- One of two rails on a field robot's deck. Users bolt their equipment to it with M6 hardware for 8 mm slots, anywhere along its length; it also carries a mast post.
- Datum: rear end, running forward.
- It lies on a 6 mm deck plate and is held from below by M6 screws at 37.5, 58.5, 282.5 and 303.5 mm.
- The post is 40 mm square with an M8 thread 20 mm deep in its lower end. It stands on top, centred at 430 mm, and is backed by a corner bracket with an M6 screw at 390 mm.
- Load: half of a 75 kg payload, 368 N, at up to 2 g; the mast rocks with about 20 N m.
- The deck's edge is flush with the rail's outer side.
- Rain and mud. 500 a year.

Users need slots, and the post needs a seat of its own width, so 40 mm profile with 8 mm slots answers both. The lower slot takes the nuts for the deck screws, the upper one the bracket's nut and the payload.

As a check I leave out the deck's support and put the whole load close behind the post, 107 mm beyond the last screw: 736 N x 107 mm = 79 N m, or 99 N m with the mast's share. The section has about 4,700 mm³, so 21 MPa, which is little for 6063-T6.

The length is 450 mm, so the rail ends flush with the post's front face. One hole is machined, 20 mm from that end, for an M8 screw that goes up into the post. It is 9 mm, counterbored to 15 mm from below down to the slot's floor at 12.2 mm. The head sits on the core and stays clear of the deck. A 45 mm screw then reaches 17 mm into the post.

Sawing and one counterbore are all it needs, since 6063-T6 stands the weather bare, and the same rail fits left and right.

The part in CadQuery (millimetres):

```python
"""Frame rail. Z runs forward along its middle from the rear end, and Y points up."""

import cadquery as cq

SLOTS = {20: [(3.1, 0), (3.1, 1.6), (5.5, 1.6), (5.5, 3.4), (2.6, 6.3)],  # half a slot: across, deep
         40: [(4.1, 0), (4.1, 4.5), (7, 4.5), (7, 2.2), (10.2, 2.2), (10.2, 8.2), (6.2, 12.2)]}
CORES = {20: 4.2, 40: 6.8}
BAR_BORE = (9, 15)
DECK_REAR = -280
BAR = 40
POST_X = 150
FRAME_L = POST_X + BAR / 2 - DECK_REAR


def profile(size, length):
    """Slotted profile: 20 mm with 6 mm slots, 40 mm with 8 mm slots."""
    half = [(w, size / 2 - deep) for w, deep in SLOTS[size]]
    bar = cq.Workplane("XY").rect(size, size).extrude(length).edges("|Z").fillet(size * 0.075)
    slot = (
        cq.Workplane("XY")
        .polyline(half[::-1] + [(-w, h) for w, h in half])
        .close()
        .extrude(length)
    )
    for angle in (0, 90, 180, 270):
        bar = bar.cut(slot.rotate((0, 0, 0), (0, 0, 1), angle))
    bar = bar.cut(cq.Workplane("XY").circle(CORES[size] / 2).extrude(length))
    if size == BAR:
        pockets = (
            cq.Workplane("XY")
            .rarray(30.2, 30.2, 2, 2)
            .rect(6, 6)
            .extrude(length)
            .edges("|Z")
            .fillet(1.2)
        )
        bar = bar.cut(pockets)
    return bar


bar = profile(BAR, FRAME_L)
rail = bar.copyWorkplane(
    cq.Workplane("XZ", origin=(0, -BAR / 2, POST_X - DECK_REAR))
).cboreHole(BAR_BORE[0], BAR_BORE[1], SLOTS[BAR][-1][1])

result = rail
```
